Loose mains wires at 230 V pass close under the metal lid of a small drive box, and this sheet must keep them from touching it. It hangs flat against the lid's underside, 70.5 mm above the floor. Lengths are from the box's cable end, widths from its middle. The lid begins at 79 mm, after a 1 mm joint to the next cover that must be backed as well. Its flat underside is 154 mm wide. The tray's end wall stands with its inner face at 243.5 mm and reaches 69.7 mm high. Eight M3 screws come through the lid: at 88 and 238 mm along, 26 mm to each side, and at 113 and 163 mm along, in the middle and 46 mm to one side. The material must not feed a fire. Six are needed a year.

Flame-retardant polycarbonate, 1 mm thick, insulates far beyond 230 V and is stiff enough to lie flat between its screws. A flat blank, cut on a router with all its holes in one go, is enough for six a year. A laser would char polycarbonate and leave soot on its edges.

The length follows from what surrounds it. The sheet starts at 70 mm, so it reaches 8 mm past the joint between the covers and closes it from inside. It ends at 242 mm, because its lower face hangs at 69.5 mm, slightly below the top of the end wall, and would otherwise land on it. That leaves 1.5 mm.

Across the box it is 144 mm wide, 5 mm short of the lid's bends on each side, so it can't ride up on their inner radius. The corners are rounded to 3 mm. Eight 3.4 mm holes match the lid's M3 screws.

The model, in build123d:

```python
"""Insulator. x runs from the box's cable end and y from its middle; z = 0 is the sheet's lower face, 69.5 above the floor."""

from build123d import *

SIDES = (-1, 1)  # right, left
CLEAR = {3: 3.4, 4: 4.5, 5: 5.5, 6: 6.6, 8: 9}  # clearance holes
LID_SCREWS = [(x, side * 26) for x in (88, 238) for side in SIDES] + [(x, y) for x in (113, 163) for y in (0, 46)]
INSULATOR_SPAN, INSULATOR_W, INSULATOR_T = (70, 242), 144, 1  # it lines the lid over the mains wires, and backs the seam

start, end = INSULATOR_SPAN
with BuildPart() as sheet:
    with BuildSketch():
        with Locations(((start + end) / 2, 0)):
            RectangleRounded(end - start, INSULATOR_W, 3)
        with Locations(*LID_SCREWS):
            Circle(CLEAR[3] / 2, mode=Mode.SUBTRACT)
    extrude(amount=INSULATOR_T)

result = sheet.part
```
